The lever lock of a tilting cooker works inside a fixed cup, open at its outer end. A cover is wanted that keeps food and fingers out. It turns with the shaft while the cup stands still.

- Cup: 62 mm bore; its rim is 4 mm beyond the end of the shaft.
- Shaft: 29.85 mm in diameter, with an M6 thread on its axis.
- The lever crosses the shaft; its surface begins 8 mm below the shaft's end.
- One M6 × 16 countersunk screw, head 13.4 mm, holds the cover. Its tip must also enter the lever by about 4 mm to pin it.
- Nothing should stand out that catches a sleeve or holds dirt.
- Washed daily. Number a year: 400.

A plain disc does this, turned from 304 stainless. Its thickness follows from the screw. Of 16 mm, 8 mm lie in the shaft and 4 mm must enter the lever, which leaves 4 mm for the cover. That also brings its face level with the rim of the cup, so nothing protrudes.

Four millimetres is enough for the countersink, which is 13.5 mm wide and about 3.5 mm deep, and the head sits flush.

The disc is 61.2 mm across and runs with 0.4 mm of clearance all round. That is too narrow for a finger or a grain of rice, yet it lets the disc turn freely if the shaft lies slightly off centre. A 0.6 mm chamfer breaks the outer edge. The cover carries no load, so one central screw is enough.

CAD program (OpenSCAD, mm):

```openscad
// Hub cover.

$fn = 192;

INDEX_BORE = 62;
COVER_T = 4;

SCREW_R = 3.3;
SINK_R = 6.75;
CHAMFER = 0.6;
eps = 0.01;

r = INDEX_BORE / 2 - 0.4;

// 90 degree countersink, with its rim at z = 0 and the hole going down.
module countersunk_hole(hole_r, sink_r, depth) {
    sink_h = sink_r - hole_r;
    translate([0, 0, -depth - eps])
        cylinder(h = depth + 2 * eps, r = hole_r);
    translate([0, 0, -sink_h])
        cylinder(h = sink_h + eps, r1 = hole_r, r2 = sink_r + eps);
}

difference() {
    // Points (radius, z), revolved about z.
    rotate_extrude()
        polygon([
            [0, 0],
            [r, 0],
            [r, COVER_T - CHAMFER],
            [r - CHAMFER, COVER_T],
            [0, COVER_T]
        ]);
    translate([0, 0, COVER_T])
        countersunk_hole(SCREW_R, SINK_R, COVER_T);
}
```
